Seven small robots queue, charge and leave on this base, which stands on a table. Two are needed a year.

- Room: 130 × 210 mm. Entry and exit lie at opposite ends.
- Each robot is 26 mm wide and 30 mm long, on 12 mm wheels, with 1.5 mm under its belly. Its floor sensors hang 4.2 mm above the running surface and overhang its sides in turns.
- Two contact balls sit 8.5 mm ahead and 4.3 mm right of the robot's centre, and 8.5 mm behind and 4.3 mm left. They run on two glued foils, 5 mm wide and 0.1 mm thick, whose tops must lie 0.3 mm above the running surface.
- Black film 0.2 mm thick lies flush: two stripes across the entry, 73.8 × 9 and 68.8 × 7.4 mm, and eleven patches 6 mm wide along the track.
- A supply socket, 7.6 × 5.9 × 4.8 mm, takes a plug from the side and feeds both foils by 0.5 mm wires.
- Robots arrive askew and weigh up to 20 g. Use is indoors.

Seven robots in line need 210 mm without ramps, so the track folds into three lanes and comes to 110 × 183 mm. At two a year it is printed in PLA, flat on its underside, with heights in whole 0.2 mm layers.

Lanes are 30 mm wide, which leaves a robot 2 mm each side. Kerbs rise 3.6 mm above the 2 mm deck and pass 0.6 mm under the sensors.

The groove floors lie one layer above the deck, so a 0.1 mm foil tops out at the required 0.3 mm. Grooves are 5.4 mm wide for the 5 mm foil. Their ribs stand only 0.1 mm over it, to nudge a ball back.

A wedge and a fence narrow the entry to 68 mm. Both ramps end in a 0.6 mm lip, three layers, so that it doesn't tear off with the print's brim. Film recesses are one layer deep, and those of the patches run out into the groove or over the kerb's edge, which leaves no thin fin. A duct under the deck carries the wires, and a shoulder behind the socket takes the plug's push.

CAD program (FreeCAD, mm):

```python
"""Base: x across the lanes, y from the exit toward the entry, z up from the underside; the running surface lies at z = 2."""

import math
import FreeCAD as App
import Part
from FreeCAD import Vector

LANE_W, WALL = 30, 5
LANE_PITCH = LANE_W + WALL
BASE_W = 3 * LANE_PITCH + WALL
BASE_L, EXIT_L = 173, 10
DECK, KERB, FENCE = 2, 5.6, 8.4
LANE_X = [WALL + LANE_W / 2 + k * LANE_PITCH for k in range(3)]
TURN_R = LANE_PITCH / 2
NEAR_TURN_Y, FAR_TURN_Y, ENTRY_Y = 35.5, 75, 132
DIVIDER_TIPS_Y = (46, 62)
CROSS_WALL_Y, CROSS_WALL_T, CROSS_WALL_H = 111.5, 3.5, 12
ENTRY_WALL_Y, LEFT_FENCE_Y, FENCE_R = CROSS_WALL_Y + CROSS_WALL_T, 130, 1.5
LAYER = 0.2  # of the print
RAMP_Y, RAMP_END_Y = 148.5, 171
RAMP_LIP = 3 * LAYER  # both ramps end this thick, so that their lips don't tear off with the brim
WEDGE_X = 37
ENTRY_TURN = ((LANE_X[0] + TURN_R, ENTRY_Y - TURN_R), 90, 90)
NEAR_TURN = ((LANE_X[0] + TURN_R, NEAR_TURN_Y), 180, 180)
FAR_TURN = ((LANE_X[1] + TURN_R, FAR_TURN_Y), 180, -180)
GROOVE_W, GROOVE_FLOOR, RIB_W, RIB_H = 5.4, LAYER, 0.9, 2 * LAYER
GROOVE_END_Y = 2
FLARE_START, FLARE_END, FLARE_W = 20, 60, 7.6
RAIL_W = 5
RAIL_START = 30
FEED_D, DUCT_W, DUCT_H = 2, 2.4, 1  # rail wiring under the deck
INLET_Y, INLET_L, INLET_W, INLET_H, INLET_PITCH = 156, 7.6, 5.9, 4.8, 2  # JST PH two-pole socket
FILM_T, FILM_PLAY = LAYER, 0.2
MARK_L, MARK_W, TURN_MARK_L, KERB_MARK_L = 7.5, 6, 5.8, 3
STRIPE_X, STRIPE_Y, STRIPE_W = 31, 139.2, 9
STRIPE_L = BASE_W - WALL - FILM_PLAY - STRIPE_X
GUIDE_X, GUIDE_W = 36, 7.4
GUIDE_L = BASE_W - WALL - FILM_PLAY - GUIDE_X
BALL_X = 8.5
BALL_Y = 4.3
BALLS = [(BALL_X, -BALL_Y), (-BALL_X, BALL_Y)]


def at(x=0, y=0, z=0, angle=0):
    """A place, turned so many degrees about z."""
    return App.Placement(Vector(x, y, z), App.Rotation(Vector(0, 0, 1), angle))


def on_turn(turn, angle):
    """Place and heading of a robot that has come so many degrees round a turn."""
    (x, y), entry, sweep = turn
    hand = math.copysign(1, sweep)
    return at(x, y, DECK, entry + hand * angle) * at(TURN_R, angle=90 * hand)


def in_lane(lane, y):
    """Place and heading of a robot in one of the three straight lanes."""
    return at(LANE_X[lane], y, DECK, 90 if lane == 1 else -90)


def in_entry_turn(ball, angle, outward=0):
    """A point so many degrees round the entry turn, on the circle that this ball follows or outward of it."""
    (x, y), entry, _ = ENTRY_TURN
    radius, bearing = math.hypot(ball[0], TURN_R - ball[1]) + outward, math.radians(entry + angle)
    return Vector(x + radius * math.cos(bearing), y + radius * math.sin(bearing), 0)


def spot(place, x=0, y=0, z=0):
    return place.multVec(Vector(x, y, z))


MARK_Y = LANE_W / 2 - FILM_PLAY - MARK_L / 2
MARK_PLACES = ((0, 90.5, 1), (0, 90.5, -1), (0, 50, 1), (1, 59, 1), (2, 44.5, 1), (2, 3.4, 1), (2, 3.4, -1))  # lane, y, side
MARKS = [in_lane(lane, y) * at(0, side * MARK_Y, angle=90) for lane, y, side in MARK_PLACES]
TURN_MARK_PLACES = ((NEAR_TURN, 72), (FAR_TURN, 69))
TURN_MARK_Y = LANE_W / 2 - 0.5 - TURN_MARK_L / 2
KERB_MARK_Y = LANE_W / 2 + 0.3 + KERB_MARK_L / 2


def outside_of(turn, angle, offset):
    """A place beside the track on the outside of a turn."""
    return on_turn(turn, angle) * at(0, -math.copysign(offset, turn[2]), angle=90)


TURN_MARKS = [outside_of(turn, angle, TURN_MARK_Y) for turn, angle in TURN_MARK_PLACES]
KERB_MARKS = [at(0, 0, KERB - DECK) * outside_of(turn, angle, KERB_MARK_Y) for turn, angle in TURN_MARK_PLACES]
RUN_OUTS = [*[in_lane(lane, y) * at(0, side * (BALL_Y + GROOVE_W / 2), GROOVE_FLOOR, 90) for lane, y, side in MARK_PLACES],
            *[at(0, 0, KERB - DECK - FILM_T) * outside_of(turn, angle, LANE_W / 2) for turn, angle in TURN_MARK_PLACES]]
STRIPE = at(STRIPE_X + STRIPE_L / 2, STRIPE_Y + STRIPE_W / 2, DECK)
GUIDE = at(GUIDE_X + GUIDE_L / 2, ENTRY_WALL_Y + FILM_PLAY + GUIDE_W / 2, DECK)
FEEDS = [in_entry_turn(ball, RAIL_START) for ball in BALLS]
DUCT_WAY = (FEEDS[0] - FEEDS[1]).normalize()
DUCT_END = FEEDS[1] + DUCT_WAY * ((INLET_Y - FEEDS[1].y) / DUCT_WAY.y)


def arc_edge(a, b, c):
    return Part.Arc(a, b, c).toShape()


def line_edge(a, b):
    return Part.LineSegment(a, b).toShape()


def prism(points, way):
    """A polygon, closed and extruded."""
    return Part.Face(Part.makePolygon([*points, points[0]])).extrude(way)


def raised(face, z, height):
    """A profile extruded upward from height z."""
    return face.translated(Vector(0, 0, z)).extrude(Vector(0, 0, height))


def box_on(place, length, width, height):
    """A box that stands centred on a place."""
    box = Part.makeBox(length, width, height, Vector(-length / 2, -width / 2, 0))
    return box.transformed(place.toMatrix())


def track_band(ball, width, start, end_y):
    """A band along the path that one ball takes while its robot follows the track, from an angle of the entry turn."""
    def flat(place):
        point = spot(place, *ball)
        return Vector(point.x, point.y, 0)

    last = flat(on_turn(ENTRY_TURN, ENTRY_TURN[2]))
    edges = [arc_edge(in_entry_turn(ball, start), in_entry_turn(ball, ENTRY_TURN[2] / 2), last)]
    for turn in (NEAR_TURN, FAR_TURN):
        arc = [flat(on_turn(turn, abs(turn[2]) * part)) for part in (0, 0.5, 1)]
        edges += [line_edge(last, arc[0]), arc_edge(*arc)]
        last = arc[2]
    edges.append(line_edge(last, Vector(last.x, end_y, 0)))
    return Part.Face(Part.Wire(edges).makeOffset2D(width / 2))


def groove_mouth(ball):
    """The flare at the start of one groove; it ends just inside the groove's walls."""
    stations = [(FLARE_START + part * (FLARE_END - FLARE_START), FLARE_W + part * (RAIL_W - FLARE_W)) for part in (0, 0.5, 1)]
    inner, outer = ([in_entry_turn(ball, angle, side * width / 2) for angle, width in stations] for side in (-1, 1))
    return Part.Face(Part.Wire([arc_edge(*inner), line_edge(inner[2], outer[2]),
                                arc_edge(*reversed(outer)), line_edge(outer[0], inner[0])]))


beds = [track_band(ball, GROOVE_W + 2 * RIB_W, 0, 0) for ball in (*BALLS, (BALL_X, 0))]
grooves = [track_band(ball, GROOVE_W, 0, 0) for ball in BALLS]
mouths = [groove_mouth(ball) for ball in BALLS]
exit_x = LANE_X[2] - LANE_W / 2 - WALL

# Deck, with the entry ramp and the exit ramp
deck = prism([Vector(0, y, z) for y, z in ((0, 0), (RAMP_END_Y, 0), (RAMP_END_Y, RAMP_LIP), (RAMP_Y, DECK), (0, DECK))],
             Vector(BASE_W, 0, 0))
exit_ramp = prism([Vector(exit_x, y, z) for y, z in ((-EXIT_L, 0), (0, 0), (0, DECK), (-EXIT_L, RAMP_LIP))],
                  Vector(BASE_W - exit_x, 0, 0))
base = deck.fuse(exit_ramp).removeSplitter()

# Kerbs: what the three lanes and their two half turns leave standing
kerbs = Part.makeBox(BASE_W, CROSS_WALL_Y, KERB).fuse([
    Part.makeBox(WALL, LEFT_FENCE_Y, KERB),
    Part.makeBox(BASE_W - exit_x, EXIT_L, KERB, Vector(exit_x, -EXIT_L, 0)),
]).removeSplitter()
for x, y0, y1 in zip(LANE_X, (NEAR_TURN_Y, NEAR_TURN_Y, -EXIT_L), (LEFT_FENCE_Y, FAR_TURN_Y, FAR_TURN_Y)):
    kerbs = kerbs.cut(Part.makeBox(LANE_W, y1 - y0, KERB, Vector(x - LANE_W / 2, y0, 0)))
for ((x, y), _, sweep), tip in zip((NEAR_TURN, FAR_TURN), DIVIDER_TIPS_Y):
    r = math.copysign(TURN_R + LANE_W / 2, sweep)
    arc = arc_edge(Vector(x - r, y, 0), Vector(x, y - r, 0), Vector(x + r, y, 0))
    sides = Part.makePolygon([Vector(x + r, y, 0), Vector(x + r, tip, 0), Vector(x - r, tip, 0), Vector(x - r, y, 0)])
    kerbs = kerbs.cut(Part.Face(Part.Wire([arc, *sides.Edges])).extrude(Vector(0, 0, KERB)))
base = base.fuse(kerbs).removeSplitter()
base = base.makeFillet(FENCE_R, [e for e in base.Edges
                                 if e.CenterOfMass.z > KERB - 0.01 and e.CenterOfMass.y < -EXIT_L + 0.01])

# The wedge that steers a robot onto the ramp, the fence across from it, and the cross wall; these two have round tops
wedge = prism([Vector(x, y, 0) for x, y in ((0, LEFT_FENCE_Y), (WALL, LEFT_FENCE_Y), (WALL, RAMP_Y), (WEDGE_X, RAMP_Y),
                                            (WEDGE_X, RAMP_Y + 1), (WALL, BASE_L), (0, BASE_L))],
              Vector(0, 0, FENCE))
fence = Part.makeBox(WALL, BASE_L - CROSS_WALL_Y, FENCE, Vector(BASE_W - WALL, CROSS_WALL_Y, 0))
fence = fence.makeFillet(FENCE_R, [e for e in fence.Edges
                                   if e.CenterOfMass.z > FENCE - 0.01 and e.Length > WALL + 0.01])

wall_x, corner_r = LANE_X[0] + LANE_W / 2, CROSS_WALL_T - 1
wall = Part.makeBox(BASE_W - wall_x, CROSS_WALL_T, CROSS_WALL_H, Vector(wall_x, CROSS_WALL_Y, 0))
wall = wall.makeFillet(FENCE_R - 0.5, [e for e in wall.Edges
                                       if e.CenterOfMass.z > CROSS_WALL_H - 0.01 and e.CenterOfMass.x < BASE_W - 0.01])
# The wall's free end is rounded on the entry side
post = Part.makeCylinder(corner_r, CROSS_WALL_H, Vector(wall_x + corner_r, ENTRY_WALL_Y - corner_r, 0))
post = post.makeFillet(FENCE_R - 0.5, [e for e in post.Edges if e.CenterOfMass.z > CROSS_WALL_H - 0.01])
corner = Part.makeBox(corner_r + 1, corner_r + 1, CROSS_WALL_H + 1, Vector(wall_x - 1, ENTRY_WALL_Y - corner_r, 0))
wall = wall.cut(corner).fuse(post.common(corner)).removeSplitter()
base = base.fuse([wedge, fence, wall]).removeSplitter()

# A low bed, with two grooves between its ribs
bed, *more_beds = [raised(band, DECK, RIB_H) for band in beds]
bed = bed.fuse(more_beds).removeSplitter()
bed = bed.cut([Part.makeBox(LANE_W, LANE_W, LANE_W, Vector(x, y, 0))
               for x, y in ((ENTRY_TURN[0][0], ENTRY_WALL_Y), (exit_x, GROOVE_END_Y - LANE_W))])
base = base.fuse(bed).removeSplitter()
start = Part.Face(Part.makePolygon([in_entry_turn((0, 0), angle, outward) for angle, outward in
                                    ((0, -10), (0, 12), (FLARE_START + 1, 12), (FLARE_START + 1, -10), (0, -10))]))
base = base.cut([raised(face, DECK + GROOVE_FLOOR, RIB_H) for face in (*grooves, *mouths, start)]).removeSplitter()

# The black film lies flush in recesses one layer deep, at which the ribs are broken
recesses = []
for places, length, width in ((MARKS, MARK_L, MARK_W), (TURN_MARKS, TURN_MARK_L, MARK_W),
                              (KERB_MARKS, KERB_MARK_L, MARK_W), ([STRIPE], STRIPE_L, STRIPE_W), ([GUIDE], GUIDE_L, GUIDE_W)):
    for place in places:
        recesses.append(box_on(place * at(0, 0, -FILM_T), length + 2 * FILM_PLAY, width + 2 * FILM_PLAY, FILM_T + RIB_H))
base = base.cut(recesses).removeSplitter()
# Each patch's recess runs out into the groove or over the kerb's edge, and leaves no fin standing there
base = base.cut([box_on(place, 2 * RIB_W, MARK_W + 2 * FILM_PLAY, RIB_H) for place in RUN_OUTS]).removeSplitter()

# Feed holes, wire duct, and the supply socket's pocket, whose shoulder takes the push of the plug
base = base.cut([Part.makeCylinder(FEED_D / 2, DECK + RIB_H, feed) for feed in FEEDS])
side = Vector(-DUCT_WAY.y, DUCT_WAY.x, 0) * (DUCT_W / 2)
duct_start = arc_edge(FEEDS[1] + side, FEEDS[1] - DUCT_WAY * (DUCT_W / 2), FEEDS[1] - side)
duct_sides = Part.makePolygon([FEEDS[1] - side, DUCT_END - side, DUCT_END + side, FEEDS[1] + side])
base = base.cut(Part.Face(Part.Wire([duct_start, *duct_sides.Edges])).extrude(Vector(0, 0, DUCT_H)))
for length, width in ((INLET_L, INLET_W + 0.5), (INLET_L + 8, 2 * INLET_PITCH)):
    base = base.cut(Part.makeBox(length, width, INLET_H + LAYER, Vector(0, INLET_Y - width / 2, 0)))

result = base.removeSplitter()
Part.show(result)
```
